- Separates two stacked SFP modules in a metal cage and latches both. The lower module lies upside down, so each rests on this part.
- Datum: mouth of the cage, at mid-height; mm.
- Modules lie on faces 3.55 above and below the datum. Each has a latch post centred 3.95 behind the mouth, which must drop into a 3.2 square opening.
- Cage walls: 14 apart inside, 0.25 thick, with slots 3.4 long and 0.5 high that begin 20 and 33 behind the mouth, at heights ±3.425.
- The modules' connector begins 38.4 behind the mouth.
- A latched module is pushed outward with 13 N. A light press from the module's own release, about 3 N, must free it.
- 40,000 pieces a year; thousands of latchings are not expected, but it must keep its spring.

A latch that yields to 3 N yet holds 13 N should be soft across the module's face and stiff along its travel. A flat tongue does that, so the whole part is one U of 0.25 mm spring-temper phosphor bronze, made in a progressive die and tin plated.

- **Leaves.** Two leaves 38 mm long are the modules' floors, joined by a face at the mouth. They end 0.4 mm before the connector.
- **Tongues.** Each is 7 mm wide and bends over 9.8 mm, which gives about 3 N per mm at its crest. It rises 0.55 mm toward the module, so it springs up round the post.
- **Holding.** Beside the 3.2 mm opening, 3.8 × 0.25 mm of metal remains: 13 N makes 14 MPa.
- **Notches.** The front face is cut away 2 mm deep behind each tongue, so that it can move.
- **Tabs.** Four on each leaf bear on the front ends of the wall slots and pass the pull to the cage.

CAD program (CadQuery, mm):

```python
"""Cage divider. Parts the two slots; each leaf has a sprung tongue that leans on the module and catches its latch post."""

import cadquery as cq

CAGE_T = 0.25
CAGE_H = 25.5
DIVIDER_L = 38
SFP_W, SFP_H = 14, 8.95  # SFP cage, INF-8074
DIVIDER_H = CAGE_H - 2 * CAGE_T - 2 * SFP_H
LEAF_Z = (DIVIDER_H - CAGE_T) / 2
TAB = (0.4, 3)
TAB_Y = (-20, -33)
TONGUE_W, TONGUE_GAP, TONGUE_NOTCH = 7, 0.5, 2  # latch tongue
TONGUE = [(-11.5, 0), (-1.7, 0.55), (-1.2, 0.05)]  # root, knee and tip: y, and the rise toward the module
LATCH_HOLE, LATCH_Y = (3.2, 3.2, 0.3), -3.95  # takes an SFP module's post
CROSS_R = 0.75


def left_normals(path):
    """Unit normals on the left of each leg of a path."""
    return [cq.Vector(a.y - b.y, b.x - a.x, 0).normalized() for a, b in zip(path, path[1:])]


def folded(t, *points, radius=None):
    """Section of a sheet along its middle line; the inside radius is one thickness unless it is given."""
    r = (radius or t) + t / 2
    path = [cq.Vector(y, z, 0) for y, z in points]
    start = path[0] + left_normals(path)[0] * (t / 2)
    section = cq.Workplane("YZ").moveTo(start.x, start.y)
    # up the left side and across the end, then back along the other side
    for side in (path, path[::-1]):
        normals = left_normals(side)
        for corner, a, b in zip(side[1:-1], normals, normals[1:]):
            turn = 1 if a.cross(b).z > 0 else -1
            centre = corner + (a + b) * (turn * r / (1 + a.dot(b)))
            first, middle, last = [centre + n * (t / 2 - turn * r) for n in (a, (a + b).normalized(), b)]
            section = section.lineTo(first.x, first.y).threePointArc((middle.x, middle.y), (last.x, last.y))
        for offset in (t / 2, -t / 2):
            end = side[-1] + normals[-1] * offset
            section = section.lineTo(end.x, end.y)
    return section.close()


t, z, root = CAGE_T, LEAF_Z, TONGUE[0][0]

divider = folded(
    t, (-DIVIDER_L, z), (-t / 2, z), (-t / 2, -z), (-DIVIDER_L, -z), radius=CROSS_R
).extrude(SFP_W / 2, both=True)

tabs = (
    cq.Workplane("XY")
    .pushPoints([(0, y - TAB[1] / 2, s * z) for y in TAB_Y for s in (-1, 1)])
    .box(SFP_W + 2 * TAB[0], TAB[1], t)
)
notches = (
    cq.Workplane("XY")
    .pushPoints([(0, root / 2, s * (DIVIDER_H - TONGUE_NOTCH) / 2) for s in (-1, 1)])
    .box(TONGUE_W + 2 * TONGUE_GAP, -root, TONGUE_NOTCH)
)
tongue = folded(
    t, *[(y, z + rise) for y, rise in [(root - 1, 0), *TONGUE]], radius=CROSS_R
).extrude(TONGUE_W / 2, both=True)
latch_hole = (
    cq.Workplane("XY", origin=(0, LATCH_Y, 0))
    .box(LATCH_HOLE[0], LATCH_HOLE[1], 2 * DIVIDER_H)
    .edges("|Z")
    .fillet(LATCH_HOLE[2])
)

result = (
    divider.union(tabs)
    .cut(notches)
    .union(tongue)
    .union(tongue.mirror("XY"))
    .cut(latch_hole)
)
```
